This piece joins a spray drone's side beam, cross member and folding arm; turned over, it also serves the other end of the same side, so 4,000 a year are needed. From the frame's centre (x aft, y right, z up), the beam is 50 x 30 x 3 mm box tube rising 11° aft, inner face y 148, end x 136, with M5 screws and 6 mm pins 104 and 128 mm along it; the cross member is 50 x 20 x 2 mm tube, x 138 to 158, middle z 29.5, end y 126, fixed likewise at y 94 and 118, with screws 14 mm above and below each pin. The arm's upright seat lies 245 mm out at 45°, z 33.7, with a 24 mm spigot and four M5 screws on a 17 mm radius, and takes 225 N upward 537 mm further out; wires pass from inside the beam and from behind the cross member into the arm, and shells close 28 mm above and below the beam's middle plane with M4 screws.

The arm's lift reaches both tubes as bending, up to about 100 N m each, so the corner has to grip both. I give it a tongue for each tube, 9 mm thick for the beam and 8 mm for the cross member, 1.5 mm lower than the tube's inside to take the scatter of stock tube. The pins square the joint and the screws clamp it. The cross member's tongue is weakest where the upright M4 threads enter, at about 75 MPa, well inside 6061-T6.

Seen from above, the outline is constant, so it is an extrusion, sawn at 11 degrees top and bottom and then milled. Its hollow lets the wires through, with rounded windows toward the beam and the tray. The walls are 10 mm thick, which gives the arm's M5 screws nearly two diameters of thread. Both faces carry the shells' M4 threads, so the piece works either way up. Tongue roots are rounded, 2 mm on most edges and 1 mm under the cross member's wall.

The model, in CadQuery:

```python
"""Right corner."""

import math
import cadquery as cq


def sin(degrees):
    return math.sin(math.radians(degrees))


def cos(degrees):
    return math.cos(math.radians(degrees))


def tan(degrees):
    return math.tan(math.radians(degrees))


ENDS = -1, 1
PITCH = {3: 0.5, 4: 0.7, 5: 0.8}
SLOPE = 11
RING_X, RING_Y = 138, 148  # half the opening for the tank
BEAM_H = 50
BEAM_W = 30
BEAM_WALL = 3
CROSS_W, CROSS_WALL, CROSS_HALF = 20, 2, 126
CROSS_RISE = 29.5  # its middle over the frame's
CROSS_X = RING_X + CROSS_W
CORNER_H, CORNER_WALL, CORNER_FACE, CORNER_R = 56, 10, 10, 4
VOID_R, ROOT_R, CROSS_ROOT_R = 3, 2, 1  # in a corner's hollow, round its tongues' roots, and under the cross member's wall
FACE_IN, FACE_OUT = 35, 45  # the arm's seat, each way from the arm's axis
TONGUE_PLAY, TONGUE_LEAD, TONGUE_CHAMFER = 1.5, 1, 2  # the play takes the scatter and the corner radii of stock tube
BEAM_TONGUE_H, CROSS_TONGUE_H = (BEAM_H - 2 * wall - TONGUE_PLAY for wall in (BEAM_WALL, CROSS_WALL))
BEAM_TONGUE_T, CROSS_TONGUE_T = 9, 8
BEAM_TONGUE, CROSS_TONGUE = 45, 40
BEAM_DOWELS, CROSS_DOWELS, JOINT_ROWS = (104, 128), (94, 118), (-14, 14)  # along each tube; a screw stands over and under each pin
DOWEL_D = 6
BEAM_SCREWS = [(u, w) for u in BEAM_DOWELS for w in JOINT_ROWS]
CROSS_SCREWS = [(y, z) for y in CROSS_DOWELS for z in JOINT_ROWS]
TONGUE_POST = (CROSS_X - CROSS_WALL - CROSS_TONGUE_T / 2, 106)  # upright M4 for trays and cover
WING_SCREWS = (27, -33)  # M4 under the arm's seat
TAP_DEPTH, DRILL_DEPTH = 13, 17
BEAM_WINDOW, TRAY_WINDOW, WINDOW_H, WINDOW_R = 15, 24, 38, 7  # cable ways
ARM_ANGLE = 45
SEAT_R = 245
SPIGOT_D = 24
STUB_SCREW_R = 17
STUB_SCREW_ANGLES = (85, 135, 225, 275)
LEAD_IN = 0.5
SEAT_XY = SEAT_R * cos(ARM_ANGLE)
ARM_RISE = SEAT_XY * tan(SLOPE)
RIM = CORNER_H / 2


def on_seat(across, out=0):
    """Plan position of a point on the rear right arm's seat; across counts toward the beam."""
    return ((SEAT_R + out) * cos(ARM_ANGLE) - across * sin(ARM_ANGLE), (SEAT_R + out) * sin(ARM_ANGLE) + across * cos(ARM_ANGLE))


WING_TIP, SEAT_END = on_seat(FACE_IN), on_seat(-FACE_OUT)
WING_ROOT = (RING_X, WING_TIP[1] - WING_TIP[0] + RING_X)
CORNER_PLAN = [(RING_X, CROSS_HALF), (SEAT_END[0] - SEAT_END[1] + CROSS_HALF, CROSS_HALF), SEAT_END, WING_TIP, WING_ROOT]

slope = cq.Plane(origin=(0, 0, 0), xDir=(cos(SLOPE), 0, sin(SLOPE)), normal=(-sin(SLOPE), 0, cos(SLOPE)))
seat = cq.Plane(origin=(SEAT_XY, SEAT_XY, ARM_RISE), xDir=(1, 1, 0), normal=(0, 0, 1))


def inset(points, by):
    """An anticlockwise polygon with each edge moved inward by its own distance."""
    lines = []
    for (x0, y0), (x1, y1), distance in zip(points, points[1:] + points[:1], by):
        length = math.hypot(x1 - x0, y1 - y0)
        a, b = (y0 - y1) / length, (x1 - x0) / length
        lines.append((a, b, a * x0 + b * y0 + distance))
    return [((c * e - b * f) / (a * e - b * d), (a * f - c * d) / (a * e - b * d))
            for (a, b, c), (d, e, f) in zip(lines[-1:] + lines, lines)]


def rod(d, start, way, length):
    return cq.Solid.makeCylinder(d / 2, length, start, way)


def stub_holes():
    return [(STUB_SCREW_R * cos(a), STUB_SCREW_R * sin(a)) for a in STUB_SCREW_ANGLES]


def corner_holes():
    """The tapped holes of a corner: (thread, mouth, way in, blind)."""
    holes = [(5, seat.toWorldCoords((0, y, z)), seat.xDir * -1, False) for y, z in stub_holes()]
    holes += [(5, slope.toWorldCoords((u, RING_Y + BEAM_WALL, w)), cq.Vector(0, 1, 0), False) for u, w in BEAM_SCREWS]
    holes += [(5, cq.Vector(CROSS_X - CROSS_WALL, y, CROSS_RISE + z), cq.Vector(-1, 0, 0), False) for y, z in CROSS_SCREWS]
    for end in ENDS:
        holes.append((4, cq.Vector(*TONGUE_POST, CROSS_RISE + end * CROSS_TONGUE_H / 2), cq.Vector(0, 0, -end), True))
        for across in WING_SCREWS:
            x, y = on_seat(across, end - CORNER_FACE / 2)
            holes.append((4, cq.Vector(x, y, x * tan(SLOPE) - end * RIM / cos(SLOPE)), slope.zDir * end, True))
    return holes


def corner_dowels():
    """The pin holes of a corner: (mouth, way in)."""
    return ([(slope.toWorldCoords((u, RING_Y + BEAM_WALL, 0)), cq.Vector(0, 1, 0)) for u in BEAM_DOWELS]
            + [(cq.Vector(CROSS_X - CROSS_WALL, y, CROSS_RISE), cq.Vector(-1, 0, 0)) for y in CROSS_DOWELS])


def corner_section():
    """The extrusion from which the corners are sawn."""
    y, x = RING_Y + BEAM_WALL, CROSS_X - CROSS_WALL
    tip_x, tip_y = RING_X - BEAM_TONGUE, CROSS_HALF - CROSS_TONGUE
    outline = [CORNER_PLAN[0], (x - CROSS_TONGUE_T, CROSS_HALF), (x - CROSS_TONGUE_T, tip_y), (x, tip_y), (x, CROSS_HALF), *CORNER_PLAN[1:],
               (RING_X, y + BEAM_TONGUE_T), (tip_x, y + BEAM_TONGUE_T), (tip_x, y), (RING_X, y)]
    void = (
        cq.Workplane("XY")
        .polyline(inset([*CORNER_PLAN[:3], (RING_X, sum(SEAT_END) - RING_X)], [CORNER_WALL, CORNER_WALL, CORNER_FACE, CORNER_WALL]))
        .close()
        .extrude(2 * CORNER_H, both=True)
        .edges("|Z")
        .fillet(VOID_R)
    )
    section = (
        cq.Workplane("XY")
        .polyline(outline)
        .close()
        .extrude(2 * CORNER_H, both=True)
        .edges("|Z")
        .filter(lambda e: e.Center().x < tip_x + 1 or e.Center().y < tip_y + 1)
        .chamfer(TONGUE_LEAD)
    )
    for corner, radius in ((WING_TIP, CORNER_R), (outline[1], ROOT_R), (outline[4], CROSS_ROOT_R), (outline[-4], ROOT_R), (outline[-1], ROOT_R)):
        section = section.edges(cq.selectors.NearestToPointSelector((*corner, 0))).fillet(radius)
    return section.cut(void)


def beam_shoulder(w):
    """How far along the beam the corner's wall stands at height w."""
    return (RING_X + w * sin(SLOPE)) / cos(SLOPE)


def tongue_tip(way):
    """How far along the beam the upper (way 1) or lower edge of its tongue ends."""
    return beam_shoulder(way * BEAM_TONGUE_H / 2) - BEAM_TONGUE / cos(SLOPE)


TONGUE_STEPS = {1: beam_shoulder(BEAM_TONGUE_H / 2), -1: beam_shoulder(-RIM)}
BEAM_WINDOW_Y = RING_Y + BEAM_WALL + BEAM_TONGUE_T + 0.5 + BEAM_WINDOW / 2
BEAM_WINDOW_END = beam_shoulder(WINDOW_H / 2) + CORNER_WALL + 1
TRAY_WINDOW_X = CROSS_X + 1 + TRAY_WINDOW / 2


def tongue_step(length, width):
    """What is milled off a tongue's edge, up to its shoulder on x = 0."""
    return cq.Workplane("XY").box(2 * length, width, 16).translate((-length, 0, 0)).edges("|Y").fillet(ROOT_R).val()


def window(plane, width, depth):
    outline = cq.Sketch().rect(width, WINDOW_H).vertices().fillet(WINDOW_R)
    return cq.Workplane(plane).placeSketch(outline).extrude(depth)


lead = (TONGUE_CHAMFER + 2) * math.sqrt(2)
tip_chamfer = cq.Workplane("XY").box(lead, BEAM_W, lead).rotate((0, 0, 0), (0, 1, 0), 45).val()

part = corner_section().intersect(cq.Workplane(slope).box(3 * SEAT_R, 3 * SEAT_R, CORNER_H))

for way, shoulder in TONGUE_STEPS.items():
    beam_step = slope.location * cq.Location((shoulder - 0.02, RING_Y, way * (BEAM_TONGUE_H / 2 + 8)))
    cross_step = cq.Location((TONGUE_POST[0], CROSS_HALF, CROSS_RISE + way * (CROSS_TONGUE_H / 2 + 8)), (0, 0, 1), 90)
    beam_tip = slope.location * cq.Location((tongue_tip(way) - 1, RING_Y, way * (BEAM_TONGUE_H / 2 + 1)))
    cross_tip = cq.Location((TONGUE_POST[0], CROSS_HALF - CROSS_TONGUE - 1, CROSS_RISE + way * (CROSS_TONGUE_H / 2 + 1)), (0, 0, 1), 90)
    part = (
        part.cut(tongue_step(BEAM_TONGUE, BEAM_W + 2 * ROOT_R).moved(beam_step))
        .cut(tongue_step(CROSS_TONGUE, CROSS_W).moved(cross_step))
        .cut(tip_chamfer.moved(beam_tip))
        .cut(tip_chamfer.moved(cross_tip))
    )

beam_window = cq.Plane(origin=slope.toWorldCoords((BEAM_WINDOW_END, BEAM_WINDOW_Y, 0)), xDir=(0, 1, 0), normal=slope.xDir)
tray_window = cq.Plane(origin=(TRAY_WINDOW_X, CROSS_HALF, TRAY_WINDOW_X * tan(SLOPE)), xDir=(1, 0, 0), normal=(0, 1, 0))
part = part.cut(window(beam_window, BEAM_WINDOW, -BEAM_TONGUE)).cut(window(tray_window, TRAY_WINDOW, CORNER_WALL + 1))

spigot = (
    cq.Workplane(seat)
    .polyline([(0, 0), (0, SPIGOT_D / 2 + LEAD_IN), (-LEAD_IN, SPIGOT_D / 2), (-CORNER_FACE - 1, SPIGOT_D / 2), (-CORNER_FACE - 1, 0)])
    .close()
    .revolve(360, (0, 0, 0), (1, 0, 0))
)
part = part.cut(spigot)

for d, mouth, way, blind in corner_holes():
    part = part.cut(rod(d, mouth - way, way, 1 + (TAP_DEPTH if blind else CORNER_FACE + 1)))
    if blind:
        part = part.cut(rod(d - PITCH[d], mouth, way, DRILL_DEPTH))
for mouth, way in corner_dowels():
    part = part.cut(rod(DOWEL_D, mouth, way, BEAM_TONGUE_T))

result = part
```
